The rear idler of each track on a small pond crawler has to move fore and aft to set the track's tension. This piece carries the idler's axle on the hull's side. Take the axle as origin, with x forward, z up and y outward from the hull's face.

- Hull: flat side at y = 0. Two M3 screws with 7 mm washers enter it at x = 22, z = ±4.2 mm.
- Adjustment: 4 mm in all.
- Axle: screws into a brass M3 insert, 4 mm across and 6 mm long, whose face lies at y = 11.5 mm.
- A skirt's straight edge runs above at z = 11.5 mm, from behind the axle to x = 24 mm. From there it slopes down at 45° to z = 1.5 mm at x = 34 mm.
- The next wheel's carrier begins at x = 31 mm.
- The track's middle is at y = 17 mm. At peak drive it pulls the axle forward with 110 N.
- Silt and water get everywhere.
- One is needed on each side, four a year. A single design for both sides is preferred.

One shape can serve both sides if it is the same above and below the axle, so I make the plate symmetrical and turn it over for the other side.

It is a 6 mm plate of sintered PA12 with two slots for the screws. Each slot lets the plate move 4 mm. The plate reaches 11.3 mm above the axle, which leaves 0.2 mm under the skirt: the edge guides it while it slides and stops its axle end from rising. Only the screws' grip stops that end from dropping, because two slots one above the other let the plate turn. Hold it up against the edge while you tighten them.

A 10 mm boss stands out to y = 11.5 mm for the insert. Its hole is 1.5 mm deeper than the insert, and blind. At the boss's root the track pulls on an 11 mm lever: 110 x 11 = 1,210 N mm. With the 4 mm hole taken off, the section modulus is 96 mm³, so the stress is 13 MPa, low for this nylon.

Only the screws' grip holds the setting, so they must be tight.

The model, in CadQuery:

```python
"""Tensioner. The axle lies at x = z = 0; y is measured from the hull's middle plane, so the hull's face is y = 38."""

import cadquery as cq

M3_CLEAR = 3.4
INSERT_D = 4
LEAD_IN = 0.3
HULL_Y = 38
AXLE_BOSS_Y, AXLE_BOSS_D = 49.5, 11
AXLE_INSERT_L = 6
TENSIONER_HALF = [(-7, 7), (-3, 11.3), (21.5, 11.3), (28, 4.8)]  # it slides under the skirt
TENSIONER_T, TENSIONER_SCREW_X, TENSIONER_SCREW_Z, TENSION_TRAVEL = 6, 22, 4.2, 4  # a key reaches its screws past the wheel
SIDES = (1, -1)

TENSIONER_SCREWS = [(TENSIONER_SCREW_X, s * TENSIONER_SCREW_Z) for s in SIDES]

hull_face = cq.Workplane("XZ", origin=(0, HULL_Y, 0))

axle_boss = hull_face.circle((AXLE_BOSS_D - 1) / 2).extrude(-(AXLE_BOSS_Y - HULL_Y))

tensioner = (
    hull_face
    .polyline([*TENSIONER_HALF, *[(x, -z) for x, z in reversed(TENSIONER_HALF)]])
    .close()
    .extrude(-TENSIONER_T)
    .pushPoints(TENSIONER_SCREWS)
    .slot2D(TENSION_TRAVEL + M3_CLEAR, M3_CLEAR)
    .cutThruAll()
    .union(axle_boss)
    .faces(">Y")
    .workplane(origin=(0, AXLE_BOSS_Y, 0))
    .cskHole(INSERT_D, INSERT_D + 2 * LEAD_IN, 90, depth=AXLE_INSERT_L + 1.5)
)

result = tensioner
```
